- Holds 100 closed microtubes upright, 10 x 10, in a lidded freezer box. 100,000 a year, cheaply tooled.
- Datum: x = 0 mid-width, y = 0 centre of the tubes (+ rearward), z = 0 bench.
- Tubes: bodies 10.8 or 12.4 mm, caps to 13.5, some tips conical; 4 N in all. First row and column must be recognisable.
- Lid: edge 140 x 142 (y -72 to 70), corners R5, lands at z 29. Rebate starts 0.75 inside, 3.25 high. While closing, it passes the front caps' tops at y -69.
- Lid's hooks: 3.8 bores, 11 wide, at x ±54, y 74, z 29. Their toes reach 4.3 and need a stop at y 70.
- Lid's tab: 18.5 wide, inner face y -73.7; barb reaches y -72.4 below z 26. Pegs 2.6 x 2 at x ±12.25, y -73.2.
- Closing push: 25 N.
- Box below: recess 0.3 deep, 6 inside its outline.
- -80 to 121 °C, ethanol, bleach.

The 121 °C and the cleaners point to polypropylene, and the quantity to injection moulding. I part the mould at z 29, through the axis of the 3.5 mm hinge pins, and lower at the front ledge, so it needs no slide.

Caps of 13.5 set the pitch at 13.6. Cells taper from 13.1 to 12.7 mm, which still passes a 12.4 body, and leave dividers of 0.5 to 0.9. Conical seats centre pointed tips. The front cells run 2 mm further, to the wall under the lid's edge, and a spacer rib in each holds its tube back from the closing lid.

A lip 3 mm high, set in by 1, enters the rebate with 0.25 play. The front ledge stands out 1.4 mm, so the barb catches by 1 mm, and slotted ears at its ends take the pegs. The rear wall reaches y 70 at the shoulder, where the toes bear.

Ribs on the rear and left walls mark the first row and column. A 0.3 mm ridge underneath sits in the box below.

The part in build123d (millimetres):

```python
"""Base."""

from math import cos, radians, sin, tan
from build123d import *

SIDE = 140  # where base and lid meet
HALF = SIDE / 2
SWING = 2  # added in front of the grid, where the skirt swings in over the caps as the lid shuts
FRONT = -HALF - SWING
CORNER_R = 5
SHOULDER_Z = 29  # the lid's edge lands here
BASE_DRAFT, DRAFT = 2, 1  # the base's outer walls; the lip and the lid
CORE_DRAFT = 0.5  # the tray's inside, cells and ribs
WELL_D, WELL_H = 3.5, 0.5  # a dimple sinks each gate's stub
FOOT_H, FOOT_W, FOOT_PLAY = 0.3, 1.2, 0.4  # standing ridge, which sits in the panel of the lid below
FLOOR_T = 1.1
FLOOR_Z = FOOT_H + FLOOR_T
BOTTOM_R = 1
LIP_H, LIP_INSET = 3, 1
PLACES, PITCH = 10, 13.6
CELL, CELL_DEPTH = 13, 23
MOUTH = CELL + 0.1  # so that the draft leaves 12.7 at the floor
CELL_R = 0.5  # in the cell's corners
CREST_H, CREST_SLOPE = 0.4, 20  # the dividers end in a ridge that turns a tube's foot into the cell
SEAT_D, SEAT_H, SEAT_SLOPE = 4, 0.4, 20  # centres a conical tip, so that the tube leans little
GRID = (PLACES - 1) * PITCH + MOUTH
GRID_Z = FLOOR_Z + CELL_DEPTH
WALL = (SIDE - GRID) / 2
RIB_T, RIB_OUT, RIB_Z = 1, 3.5, 31  # one at each divider, on the rear and left walls
CORNER_RIB_IN = 1.8  # and one in the corner between them
SPACER_T, SPACER_LEAD = 0.8, 0.6  # a rib in each front cell keeps its tube out of the skirt's swing
PANEL_INSET, PANEL_R = 6, 2  # the recess in the lid below, which the ridge sits in
HINGE_X, HINGE_OUT = 54, 4  # the axis lies in the shoulder's plane
HINGE_Y = HALF + HINGE_OUT
PIN_D = 3.5
LUG_T, LUG_R, LUG_SLOPE = 1.8, 2, 45
HOOK_W, HOOK_PLAY = 11, 0.3
LUG_GAP = HOOK_W + 2 * HOOK_PLAY
CATCH_W, CATCH_Z, CATCH_T, CATCH_R = 30, 26.2, 1.4, 0.4
LEDGE_OUT = 1.4  # its underside is square
EAR_W, EAR_OUT = 5.5, 4
EAR_X = (CATCH_W - EAR_W) / 2
PEG_W = 2.6
PEG_T = 2
PEG_PLAY = 0.2
PEG_SIDE_PLAY = 0.3


def lean(height, angle):
    """How far a face at this angle leans over this height."""
    return height * tan(radians(angle))


def outline(inset=0, radius=None):
    """The box's outline, moved inward."""
    with Locations((0, -SWING / 2)):
        RectangleRounded(SIDE - 2 * inset, SIDE + SWING - 2 * inset, radius or CORNER_R - inset)


def well(y, outside, inside):
    """Sinks a floor or top, whose faces lie at these heights, round its gate."""
    way = 1 if inside > outside else -1
    for z, mode in ((inside, Mode.ADD), (outside, Mode.SUBTRACT)):
        with Locations(Plane((0, y, z), z_dir=(0, 0, way))):
            Cone(WELL_D / 2, WELL_D / 3, WELL_H, align=(Align.CENTER, Align.CENTER, Align.MIN), mode=mode)


def cell(extra=0):
    """The room for one tube, longer by extra toward the front."""
    flare = lean(CREST_H, CREST_SLOPE)
    with BuildPart() as room:
        with BuildSketch(Plane((0, -extra / 2, GRID_Z), x_dir=(1, 0, 0), z_dir=(0, 0, -1))):
            RectangleRounded(MOUTH + 2 * flare, MOUTH + extra + 2 * flare, CELL_R + flare)
        extrude(amount=CREST_H, taper=CREST_SLOPE)
        extrude(room.faces().sort_by(Axis.Z)[0], amount=CELL_DEPTH - CREST_H, taper=CORE_DRAFT)
        fillet(room.faces().sort_by(Axis.Z)[0].edges(), CELL_R / 2)
    return room.part


def grid():
    """The dividers round the 100 cells; the front row runs on to the wall."""
    with BuildPart() as cells:
        with BuildSketch(Plane.XY.offset(GRID_Z)):
            outline(WALL - LIP_INSET / 2)
        extrude(amount=-CELL_DEPTH - FLOOR_T / 2)
        with Locations((0, PITCH / 2)), GridLocations(PITCH, PITCH, PLACES, PLACES - 1):
            add(cell(), mode=Mode.SUBTRACT)
        with Locations((0, (MOUTH - GRID) / 2)), GridLocations(PITCH, 0, PLACES, 1):
            add(cell(SWING), mode=Mode.SUBTRACT)
    return cells.part


def rib(thick, out, top):
    """A post that stands out from a wall at y = 0."""
    with BuildPart() as post:
        with BuildSketch(Plane.XY.offset(top)):
            with Locations((0, -out)):
                Rectangle(thick, out + thick / 2, align=(Align.CENTER, Align.MIN))
        extrude(amount=FLOOR_Z - top, taper=-CORE_DRAFT)
    return post.part


def spacer():
    """The rib in a front cell, up to the lip's top."""
    with BuildPart() as post:
        add(rib(SPACER_T, SWING - lean(SHOULDER_Z + LIP_H - GRID_Z, CORE_DRAFT), SHOULDER_Z + LIP_H))
        chamfer(post.edges().group_by(Axis.Z)[-1].sort_by(Axis.Y)[0], SPACER_LEAD)
    return post.part


def hinge_pin():
    """A pin between two lugs."""
    wall = HALF - LIP_INSET
    y, z = HINGE_Y + LUG_R * sin(radians(LUG_SLOPE)), SHOULDER_Z - LUG_R * cos(radians(LUG_SLOPE))  # the lug's underside leaves its boss here
    with BuildPart() as hinge:
        with BuildSketch(Plane.YZ.offset(LUG_GAP / 2)):
            Polygon((HINGE_Y, SHOULDER_Z), (wall, SHOULDER_Z), (wall, z - lean(y - wall, LUG_SLOPE)), (y, z), align=None)
            with Locations((HINGE_Y, SHOULDER_Z)):
                Circle(LUG_R)
        extrude(amount=LUG_T)
        mirror(about=Plane.YZ)
        with Locations((0, HINGE_Y, SHOULDER_Z)):
            Cylinder(PIN_D / 2, LUG_GAP, rotation=(0, 90, 0))
    return hinge.part


def catch():
    """The ledge that the barb hooks under, between two ears with a slot for each peg."""
    with BuildPart() as ledge:
        with BuildSketch(Plane.XY.offset(CATCH_Z)):
            with Locations((0, FRONT)):
                Rectangle(2 * EAR_X, 2 * LEDGE_OUT)
                with GridLocations(2 * EAR_X, 0, 2, 1):
                    SlotOverall(2 * EAR_OUT, EAR_W, rotation=90)
                    RectangleRounded(PEG_W + 2 * PEG_SIDE_PLAY, 2 * (PEG_T + 2 * PEG_PLAY), CATCH_R, mode=Mode.SUBTRACT)
        extrude(amount=CATCH_T)
        fillet(ledge.faces().sort_by(Axis.Z)[-1].edges(), CATCH_R)
        split(bisect_by=Plane.XZ.offset(-FRONT - LIP_INSET))
        with Locations((0, FRONT, CATCH_Z)):  # the wall is upright behind the catch
            Box(CATCH_W + 2, LIP_INSET, SHOULDER_Z - CATCH_Z, align=(Align.CENTER, Align.MIN, Align.MIN))
    return ledge.part


with BuildPart() as base:
    # Tray with a stepped rim
    with BuildSketch(Plane.XY.offset(SHOULDER_Z)):
        outline()
    extrude(amount=FOOT_H - SHOULDER_Z, taper=BASE_DRAFT)
    fillet(base.faces().sort_by(Axis.Z)[0].edges(), BOTTOM_R)
    with BuildSketch(Plane.XY.offset(SHOULDER_Z)):
        outline(LIP_INSET)
    extrude(amount=LIP_H, taper=DRAFT)
    with BuildSketch(Plane.XY.offset(SHOULDER_Z + LIP_H)):
        outline(WALL - lean(SHOULDER_Z + LIP_H - GRID_Z, CORE_DRAFT))
    extrude(amount=FLOOR_Z - SHOULDER_Z - LIP_H, taper=CORE_DRAFT, mode=Mode.SUBTRACT)
    # Standing ridge
    with BuildSketch(Plane.XY.offset(FOOT_H)):
        outline(PANEL_INSET + FOOT_PLAY, PANEL_R)
        offset(amount=-FOOT_W, mode=Mode.SUBTRACT)
    extrude(amount=-FOOT_H)
    add(catch())
    with GridLocations(2 * HINGE_X, 0, 2, 1):
        add(hinge_pin())
    # Ribs on the rear and left walls and in their corner, and the front row's spacers
    with PolarLocations(0, 2, angular_range=180), Locations((0, GRID / 2)), GridLocations(PITCH, 0, PLACES - 1, 1):
        add(rib(RIB_T, RIB_OUT, RIB_Z))
    with Locations((CORNER_RIB_IN - GRID / 2, GRID / 2 - CORNER_RIB_IN)), Locations(Rot(0, 0, 45)), Locations((0, CORNER_RIB_IN)):
        add(rib(RIB_T, CORNER_RIB_IN, RIB_Z))
    with Locations((0, FRONT + WALL)), GridLocations(PITCH, 0, PLACES, 1):
        add(spacer(), rotation=(0, 0, 180))
    add(grid())
    with Locations((0, 0, FLOOR_Z)), GridLocations(PITCH, PITCH, PLACES, PLACES):
        Cone(SEAT_D / 2 - lean(SEAT_H, 90 - SEAT_SLOPE), SEAT_D / 2, SEAT_H, align=(Align.CENTER, Align.CENTER, Align.MAX), mode=Mode.SUBTRACT)
    well(0, FOOT_H, FLOOR_Z)

result = base.part
```
